Cover for a sheet-metal control box that slides out from under the end of a workshop cart.
The open box is 460 mm wide and 375 deep. At the back its rim turns outward as a flat lip, 24 deep, with two M4 threads 300 apart, 15 behind the box's back.
- Grinding dust falls from above and must not get in over the front or sides.
- The frame's beam passes 17 above the rim when the box slides in and out, screw heads included.
- Panel fittings on the front begin 47 below the rim.
- The fitter takes the lid off with the box drawn out, and must not have to reach in front of the panel for screws.
- It carries no load beyond a hand leaning on it.
- 100 a year.

Dust comes from above, so the lid overlaps the box like that of a tin. Both sides and the front are folded down to a 24 mm rim, and the back stays flat to lie on the lip.

The bends lie wholly outside the box: the lid is 468 mm wide, and its inside radius of 2.5 mm begins where the box's wall ends. If the radius lay over the rim, the lid would ride up on it and leave a gap. The skirts stand 2.5 mm off the walls and end above the panel's fittings.

With three folded edges, 1.52 mm DC01 is stiff enough for a hand. Lid and M4 pan heads together stand 4.6 mm above the rim, against the 17 allowed. Two screws at the back hold it, in 4.5 mm holes, while the front skirt hangs over the panel. The corners between the skirts stay open: they need no weld, and lie outside the box's walls.

CAD program (FreeCAD, mm):

```python
"""Box lid. Drawn upside down, as it is folded: two sides, and the front toward -y."""

import FreeCAD as App
import Part
from FreeCAD import Vector

CLEARANCE = {3: 3.4, 4: 4.5, 5: 5.5, 6: 6.6, 8: 9, 10: 11, 12: 13.5, 16: 17.5, 20: 22}
SHEET_R = 2.5
BOX_LID_T = 1.52
BOX_W = 460
BOX_D = 375
BOX_LID_H = 24
BOX_LIP = 24
LID_SCREW_X = (-150, 150)
LID_SCREW_OUT = 15


def outline(corners, across):
    """A face through corners (u, v) or (u, v, fillet radius), u along across and v up; filleted corners are square."""
    points = [across * corner[0] + Vector(0, 0, corner[1]) for corner in corners]
    bends = []
    for i, corner in enumerate(corners):
        point = points[i]
        if len(corner) == 2:
            bends.append([point])
            continue
        radius = corner[2]
        back = (points[i - 1] - point).normalize()
        ahead = (points[(i + 1) % len(points)] - point).normalize()
        center = point + (back + ahead) * radius
        middle = center - (back + ahead).normalize() * radius
        bends.append([point + back * radius, middle, point + ahead * radius])
    edges = []
    for i, bend in enumerate(bends):
        edges.append(Part.LineSegment(bends[i - 1][-1], bend[0]).toShape())
        if len(bend) == 3:
            edges.append(Part.Arc(*bend).toShape())
    return Part.Face(Part.Wire(edges))


def folded_u(width, height, t, r):
    """The section across x of a sheet that is folded up at both ends; its underside lies on z = 0."""
    half = width / 2
    return outline([(-half, height), (-half, 0, r + t), (half, 0, r + t), (half, height), (half - t, height), (half - t, t, r), (t - half, t, r), (t - half, height)], Vector(1, 0, 0))


BOX_LID_W, BOX_LID_FRONT = BOX_W + 2 * (SHEET_R + BOX_LID_T), BOX_D / 2 + SHEET_R + BOX_LID_T  # its bends lie outside the box's rim

front, t, r = -BOX_LID_FRONT, BOX_LID_T, SHEET_R
section = folded_u(BOX_LID_W, BOX_LID_H, t, r).translated(Vector(0, -BOX_D / 2, 0))
lid = section.extrude(Vector(0, BOX_D + BOX_LIP, 0))
section = outline([(0, 0), (front, 0, r + t), (front, BOX_LID_H), (front + t, BOX_LID_H), (front + t, t, r), (0, t)], Vector(0, 1, 0))
lid = lid.fuse(section.translated(Vector(-BOX_W / 2, 0, 0)).extrude(Vector(BOX_W, 0, 0))).removeSplitter()
for x in LID_SCREW_X:
    lid = lid.cut(Part.makeCylinder(CLEARANCE[4] / 2, t + 2, Vector(x, BOX_D / 2 + LID_SCREW_OUT, -1)))

result = lid
Part.show(result)
```
